Please design the top of a plug-in controller, which slides under a steel roof in a rack shelf. It should also shield the upper part of the open rear end and still let warm air out.

All in mm, from unit centre (x), shelf front edge (y) and shelf underside (z):
- Shelf roof: z 42.6.
- Tray side walls: 69.4 apart inside, tops at z 41.3, to y 196. Beyond that they close in to 65 apart at y 204.
- Four pillars with M3 threads: tops z 39.6, at x ±26, y 32 and 190.
- Plastic front: two hooks rise to z 42 at x ±14, 14 wide, y 10 to 14. Each may pull 25 N.
- Socket behind the unit: from y 206, top at z 20. The circuit board runs into it at z 13 to 14.6.

4,000 a year.

Only 1.3 mm lies between the tray walls and the shelf's roof. The lid is therefore 1 mm galvanised steel with its top at z 42.3, and nothing may stand above it.

That settles the screws. At each pillar the sheet is dimpled down 1.7 mm, so it sits on the pillar top. An M3 button head, 1.65 mm high, then ends just below the lid's surface.

The lid lies just above the tops of the tray walls and is 69.2 mm wide as far as y 196, so it does not stick out past them. From there it narrows to 62 mm, so that its rear end fits between the converging ends of the tray. At y 205 it bends down in a lip to z 22.3, which stays above the socket and the board. Twelve 5 mm square holes in the lip let the air out.

Two windows, 14.8 × 4.6 mm, catch the front's hooks. Everything is punched and dimpled flat, and one bend finishes it.

The part in OpenSCAD (millimetres):

```openscad
// Controller lid.

$fn = 96;
eps = 0.01;

T = 1;
SCREW_HOLE = 3.6;
VENT = 5;
VENT_PITCH = 8;
CARD_T = 1.6;
MODULE_W = 71.4;
MODULE_H = 41.3;
MODULE_END = 205;
LEAD_IN_L = 7;
LEAD_IN_W = 62;
CARD_Z = T + 12;
BARB_X = 14;
BARB_W = 14;
BARB_Y = [10, 14];
PILLARS = [for (x = [-26, 26], y = [32, 190]) [x, y]];
PILLAR_H = 25;
LID_Z = MODULE_H;
LID_W = MODULE_W - 2 * T - 0.2;
LID_LIP = 19;
DIMPLE_D = 8;
TRAY_END = MODULE_END - LEAD_IN_L - 2;
DIMPLE_H = LID_Z - (CARD_Z + CARD_T + PILLAR_H);
SIDES = [-1, 1];

function arc(c, r, from, to, n = $fn / 4) =
    [for (i = [0 : n]) let (a = from + (to - from) * i / n) c + r * [cos(a), sin(a)]];

// Sheet with a lip turned down at its end, bent at an inside radius of one thickness.
module fold(end, z, lip, width, t = T) {
    bend = [end - 2 * t, z - t];
    rotate([90, 0, 90])
        linear_extrude(width, center = true)
            polygon(concat(
                [[0, z]],
                arc(bend, t, 90, 0),
                [[end - t, z - lip], [end, z - lip]],
                arc(bend, 2 * t, 0, 90),
                [[0, z + t]]
            ));
}

// Bosses pressed down out of the sheet, which has its underside at z.
module emboss(points, z, d, h, hole) {
    module bosses()
        for (p = points)
            translate([p.x, p.y, z - h])
                cylinder(h = h + eps, r1 = d / 2, r2 = d / 2 + h + eps);

    difference() {
        union() {
            children();
            bosses();
        }
        translate([0, 0, T]) bosses();
        for (p = points)
            translate([p.x, p.y, z - h - eps])
                cylinder(h = 2 * h + eps, d = hole);
    }
}

// Where the front's hooks catch in the lid: x, y, width, length.
function barb_windows() =
    [for (s = SIDES)
        [s * BARB_X, (BARB_Y[0] + BARB_Y[1]) / 2, BARB_W + 0.8, BARB_Y[1] - BARB_Y[0] + 0.6]];

function lid_vents() =
    [for (k = [-2 : 3], z = [6.5, 6.5 + VENT_PITCH]) [k * VENT_PITCH, LID_Z - z]];

module lid() {
    emboss(PILLARS, LID_Z, DIMPLE_D, DIMPLE_H, SCREW_HOLE)
        difference() {
            union() {
                fold(MODULE_END, LID_Z, LID_LIP, LEAD_IN_W);
                translate([-LID_W / 2, 0, LID_Z])
                    cube([LID_W, TRAY_END, T]);
            }

            for (b = barb_windows())
                translate([b[0], b[1], LID_Z + T / 2])
                    cube([b[2], b[3], T + 2 * eps], center = true);

            for (v = lid_vents())
                translate([v[0], MODULE_END - T / 2, v[1]])
                    cube([VENT, T + 2 * eps, VENT], center = true);
        }
}

lid();
```
